- Joins the stub axles of the left and right rear track rollers across the hull of a small tracked robot, and takes their bending off the thin side plates.
- Side plates: 2 mm sheet, inner faces 186 mm apart, with 12.5 mm holes on the axle's line.
- Stub axles: M12 studs that reach 17 mm inside each plate, tightened to 40 N m. A 20 mm collar bears on the plate's outer face.
- Load: up to 600 N across each stub, 38 mm outside the inner face of its plate.
- Room: the floor's underside is 16 mm above the axle's line.
- The robot's arm reaches far forward, so weight is welcome here: 0.4 kg or more.
- Dry, dusty use. One needed a year.

This piece has to be stiff and is allowed to be heavy, so it is a solid S235 bar, 22 mm across and 186 mm long, sawn, faced to length and tapped. The facing matters, because a saw cut that is out of square would bear on one side only and bend the stub as it is tightened. It weighs about 0.51 kg and clears the floor by 5 mm.

Each end is threaded M12 for 21 mm, which leaves 4 mm beyond the 17 mm stud, and the tap drill runs 4 mm deeper. A small countersink leads the stud in. The end face is wider than the 20 mm collar opposite, so it backs the sheet out to the collar's edge.

The bending moment is 600 N x 38 mm = 23 N m. At the threaded end the section modulus is about 950 mm³, so the stress is 24 MPa. The bar needs no spanner flats, because the two stubs are tightened against each other.

The model, in FreeCAD:

```python
"""Rear axle."""

import FreeCAD as App
import Part
from FreeCAD import Vector

HULL_IN = 93
BEARINGS = {"6001": (12, 28, 8, 17.1), "6003": (17, 35, 10, 22.8), "6802": (15, 24, 5, 17.9), "6901": (12, 24, 6, 15.8)}  # bore, outside, width, inner ring
AXLE_D = BEARINGS["6001"][0]
CROSS_AXLE_THREAD = 21
REAR_AXLE_D = 22  # the rear one is steel bar, where its weight steadies the hull

axle = Part.makeCylinder(REAR_AXLE_D / 2, 2 * HULL_IN, Vector(0, 0, -HULL_IN))
for end in (1, -1):
    start = Vector(0, 0, end * HULL_IN)
    inward = Vector(0, 0, -end)
    axle = axle.cut(Part.makeCylinder(AXLE_D / 2, CROSS_AXLE_THREAD, start, inward))
    axle = axle.cut(Part.makeCone(AXLE_D / 2 + 0.5, AXLE_D / 2, 0.5, start, inward))
    axle = axle.cut(Part.makeCylinder(10.2 / 2, CROSS_AXLE_THREAD + 4, start, inward))  # tap drill

result = axle
Part.show(result)
```
